The front ring of a robot wrist. It holds the tool flange's bearing in the wrist body and carries the seal that keeps coolant out.

Datum: the body's front face, forward positive, mm.
- Body: 88 across, with a 76 bore; six M3 on an 82 circle, first at 30 degrees.
- Bearing: outer ring 76 across and 69.7 inside, front face at −2. Its width may fall slightly short, and it must still be clamped. The inner ring turns.
- Flange: turns inside, 65 across from −2 to 1, then 62.
- Lip seal: 62 x 70 x 4, its front flush at 8.
- The wrist needs a visible zero mark beside the flange, at 180 degrees, where the flange has its own.
- A blocked tool can pull with 1,050 N.
- Wet with coolant; 1,000 needed yearly.

It's a plain ring with every fit on one axis, so I turn it from 6061 bar. The pull is only 1,050 / 6 = 175 N a screw, which aluminium bears easily.

The clamping needs thought. If the cap's flange sat on the body, a slightly narrow bearing would stay loose. So a spigot, 76 outside and 70 inside, presses on the outer ring alone, and the flange stands 0.2 mm off the body. Liquid gasket fills that gap.

Inside, a 66 mm lip stops the seal from behind, 1 mm clear of the turning collar. The seal goes in from the front against it. The M3 heads sink into 8 mm notches, 4 mm deep, which leave 2 mm of wall to the seal's seat. A small drilled dot on the front face is the zero mark.

CAD program (FreeCAD, mm):

```python
"""Wrist cap. Forward is +Z, and the body's front face lies at z = 66."""

import math
import FreeCAD as App
import Part
from FreeCAD import Vector

LEAD_IN = 0.5
SLIP = 0.04
CLEAR = {3: 3.4, 4: 4.5, 5: 5.5, 6: 6.6, 8: 9, 10: 11, 16: 18}
DRILL_POINT = 140
WRIST_R = 44
WRIST_FACE = 66
WRIST_PCD = 82
WRIST_BOLTS = 6
WRIST_CAP_T = 8
WRIST_CAP_GAP = 0.2
J6_BEARING_D = 76
J6_BEARING_W = 8
J6_SEAL_D = 70
J6_SEAL_Z = 70


def polar(r, angle):
    return r * math.cos(math.radians(angle)), r * math.sin(math.radians(angle))


def circle_of(d, count, start=0):
    """Points evenly spaced on a bolt circle."""
    return [polar(d / 2, start + k * 360 / count) for k in range(count)]


def spin(profile):
    """Revolves (radius, height) about z."""
    points = [Vector(r, 0, z) for r, z in profile]
    face = Part.Face(Part.makePolygon(points + points[:1]))
    return face.revolve(Vector(0, 0, 0), Vector(0, 0, 1), 360)


def drill_tip(d):
    return d / 2 / math.tan(math.radians(DRILL_POINT / 2))


WRIST_CAP_SCREWS = circle_of(WRIST_PCD, WRIST_BOLTS, 30)


def step(d, z0, z1, low=0, high=0):
    """One diameter of a turned profile, with chamfers at its ends; in a bore they are negative."""
    r = d / 2
    return [*([(r - low, z0)] if low else []), (r, z0 + abs(low)), (r, z1 - abs(high)), *([(r - high, z1)] if high else [])]


J6_BEARING_X = WRIST_FACE - J6_BEARING_W - 2
COLLAR_X = J6_BEARING_X + J6_BEARING_W
CAP_FRONT = WRIST_FACE + WRIST_CAP_T

outside = [*step(J6_BEARING_D - SLIP, COLLAR_X, WRIST_FACE + WRIST_CAP_GAP, 0.3),
           *step(2 * WRIST_R, WRIST_FACE + WRIST_CAP_GAP, CAP_FRONT, 1, 1)]
bore = [*step(J6_SEAL_D, COLLAR_X, J6_SEAL_Z - 2),
        *step(J6_SEAL_D - 4, J6_SEAL_Z - 2, J6_SEAL_Z),
        *step(J6_SEAL_D, J6_SEAL_Z, CAP_FRONT, 0, -LEAD_IN)]
cap = spin(outside + bore[::-1])

for x, y in WRIST_CAP_SCREWS:
    # screw holes
    floor = WRIST_FACE - 0.5
    cap = cap.cut(Part.makeCylinder(CLEAR[3] / 2, CAP_FRONT - floor, Vector(x, y, floor)))
    # screw notches
    floor = WRIST_FACE + 4
    cap = cap.cut(Part.makeCylinder(8 / 2, CAP_FRONT - floor, Vector(x, y, floor)))

# J6 zero mark
d = 2
floor = CAP_FRONT - 0.8
mark = spin([(0, CAP_FRONT), (d / 2, CAP_FRONT), (d / 2, floor), (0, floor - drill_tip(d))])
cap = cap.cut(mark.translated(Vector(-J6_SEAL_D / 2 - 3, 0, 0)))

result = cap
Part.show(result)
```
